Inside a rolling robot, an electronics box has a battery in its base and a circuit board under its lid. We need the floor between them. Datum: the base's rim, z toward the lid.

Base and lid are both 114 × 88 mm outside, with 2.8 mm walls, and should be centred on each other by this part. The battery measures 103 × 76 mm and its top lies at z -2, with a foam pad on it, 90 × 50 and 3 mm thick when free. The pad has to be squeezed by about a third, so the pack can't rattle when the ball is upside down. The pack weighs 535 g, and knocks reach 4.5 g: 24 N.

The board measures 104 × 80 mm, with four M3 holes at 92 × 68 mm, and needs 4 mm under it for solder pins. It comes off for service. A strap 20 mm wide runs up the middle of both short ends and clamps the stack. Warm air should pass. Five a year.

At five a year, PA12 powder printing makes the plate, its lips and its bosses in one piece.

The plate is 3 mm thick and lies on the rim, so the 3 mm pad is pressed to 2 mm, a third. Eight windows of 18 × 24 mm save weight and let air through; the bars between them press on the pad. For the air, the pad has to be open under the windows too: whole, it shuts all but the outer 2 mm of each, which leaves about 8 % of their area. So the pad's designer is asked to cut it to 6 mm strips that lie under the bars: one 90 mm long, crossed by three of 50 mm. Air then reaches every window through the 2 mm gap over the pack; only the bars press the pad, so the squeeze stays a third. Even if the three 6 mm cross bars carried the 24 N alone over 82 mm, the knock would add 24 × 82 / 4 / 27 = 18 MPa to the stress from the pad's steady push.

Lips 1.6 mm thick reach 3 mm down into the base and 2.5 mm up into the lid, with 0.2 mm of play, so one part centres both. Four bosses, 8 mm across and 4 mm high, hold M3 inserts for the board, which can then come off repeatedly. The edge stands 1.5 mm proud all round, except for 21 mm notches where the strap passes.

The part in CadQuery (millimetres):

```python
"""Capsule tray. Roofs the battery and carries the board; z = 0 lies on the base."""

import cadquery as cq

CAPSULE_L = 114
CAPSULE_W = 88
CAPSULE_CORNER = 4
CAPSULE_WALL = 2.8
TRAY_T = 3
TRAY_PROUD = 1.5
TRAY_LIP = 3
TRAY_PLAY = 0.2
TRAY_LIP_T, TRAY_LIP_SPANS = 1.6, (18, 74)  # lengths of the lips at the ends and along the sides
STRAP_W = 20
BOARD_LIFT = 4
BOARD_SCREWS = (92, 68)
INSERT_WALL = 0.5
INSERT_GRIP = 0.04  # on the radius, under the knurl


def corners(pitches):
    return [(i * pitches[0] / 2, j * pitches[1] / 2) for i in (1, -1) for j in (1, -1)]


half = (CAPSULE_L / 2 - CAPSULE_WALL - TRAY_PLAY, CAPSULE_W / 2 - CAPSULE_WALL - TRAY_PLAY)

strap_notches = (
    cq.Workplane("XY")
    .rarray(CAPSULE_L + 2 * TRAY_PROUD, 1, 2, 1)
    .rect(2 * TRAY_PROUD, STRAP_W + 1)
    .extrude(TRAY_T)
)
windows = cq.Workplane("XY").rarray(24, 30, 4, 2).rect(18, 24).extrude(TRAY_T).edges("|Z").fillet(3)
tray = (
    cq.Workplane("XY")
    .rect(CAPSULE_L + 2 * TRAY_PROUD, CAPSULE_W + 2 * TRAY_PROUD)
    .extrude(TRAY_T)
    .edges("|Z")
    .fillet(CAPSULE_CORNER + TRAY_PROUD)
    .cut(strap_notches)
    .cut(windows)
)

# lips that centre it in the base and the lid
lips = (
    cq.Workplane("XY", origin=(0, 0, -TRAY_LIP))
    .rarray(2 * half[0] - TRAY_LIP_T, 1, 2, 1)
    .rect(TRAY_LIP_T, TRAY_LIP_SPANS[0])
    .rarray(1, 2 * half[1] - TRAY_LIP_T, 1, 2)
    .rect(TRAY_LIP_SPANS[1], TRAY_LIP_T)
    .extrude(TRAY_T + 2 * TRAY_LIP - 0.5)
    .faces("<Z or >Z")
    .edges()
    .chamfer(0.3)
)

bosses = (
    cq.Workplane("XY", origin=(0, 0, TRAY_T))
    .pushPoints(corners(BOARD_SCREWS))
    .circle(4)
    .extrude(BOARD_LIFT)
)

result = (
    tray.union(lips)
    .union(bosses)
    .copyWorkplane(cq.Workplane("XY", origin=(0, 0, TRAY_T + BOARD_LIFT)))
    .pushPoints(corners(BOARD_SCREWS))
    .hole(2 * (1.5 + INSERT_WALL - INSERT_GRIP))
)
```
